- Purpose: catch oil that gears fling up inside a gear case, and lead it to a gallery that feeds two bearings farther forward. There is no oil pump.
- Datum: rear face of the bearing housing, midway between two shafts at x ±50 mm; y up, z rearward into the gear case.
- Seat: blind reamed hole, 12 mm across and 17 mm deep, at (0, 50). A level gallery of 8.5 mm runs on from it.
- Oil comes from gears 104 mm across at z 13 to 33, and from a thrower disc 124 mm across on the left shaft at z 35 to 37.
- Room: the case's end wall is at z 52 and its roof about 69 mm above the shafts. Nothing may touch the thrower.
- Runs at 3,500 rpm in warm oil; the only load is splashing.
- 1,000 pumps a year, one in each.

The part is a gutter that must catch oil along the gears and thrower and let it run only forward. It is turned and drilled from bright free-cutting steel bar, then milled open on top.

- **Mouth:** it is open from z 10 to 43 mm, which spans both gears and thrower. The cut lies 1 mm above the axis, so a channel 5.25 mm deep remains in the 8.5 mm bore.
- **Far end:** the bore stops at 43 mm and leaves 5 mm of solid bar, so oil can't run out there.
- **Outside:** the thrower's edge passes 70.7 - 62 = 8.7 mm from the tube's axis. A 14 mm tube clears it by 1.7 mm; an 18 mm one would touch.
- **Length:** it reaches 48 mm into the case, 4 mm short of the end wall.
- **Seat:** 16 mm long and 0.04 mm over the hole's size, it presses in. The step up to 14 mm stops it against the housing.

CAD program (CadQuery, mm):

```python
"""Oil tube. Its open top catches what gears and thrower fling up.

The origin lies on the tube's axis, 50 mm above the brief's datum; y is up and z points rearward, as there.
"""

import cadquery as cq

LEAD_IN = 0.5
OIL_TUBE_D = 14
OIL_TUBE_SEAT = (12, 16)
OIL_TUBE_L = 48
OIL_TUBE_MOUTH = (10, 43)
OIL_GALLERY_D = 8.5

OIL_TUBE_PROFILE = [
    (OIL_TUBE_SEAT[0] / 2 - LEAD_IN, -OIL_TUBE_SEAT[1]),
    (OIL_TUBE_SEAT[0] / 2 + 0.02, 1.5 - OIL_TUBE_SEAT[1]),
    (OIL_TUBE_SEAT[0] / 2 + 0.02, 0),
    (OIL_TUBE_D / 2, 0),
]
OIL_TUBE_LIP = 1  # over the axis

tube = (
    cq.Workplane("XZ")
    .polyline([(0, -OIL_TUBE_SEAT[1]), *OIL_TUBE_PROFILE, (OIL_TUBE_D / 2, OIL_TUBE_L), (0, OIL_TUBE_L)])
    .close()
    .revolve(360, (0, 0), (0, 1))
)

bore = (
    cq.Workplane("XY", origin=(0, 0, -OIL_TUBE_SEAT[1]))
    .circle(OIL_GALLERY_D / 2)
    .extrude(OIL_TUBE_SEAT[1] + OIL_TUBE_MOUTH[1])
)

mouth = cq.Workplane("XY", origin=(0, OIL_TUBE_LIP, OIL_TUBE_MOUTH[0])).box(
    2 * OIL_TUBE_D, OIL_TUBE_D, OIL_TUBE_MOUTH[1] - OIL_TUBE_MOUTH[0], centered=(True, False, False)
)

result = tube.cut(bore).cut(mouth)
```
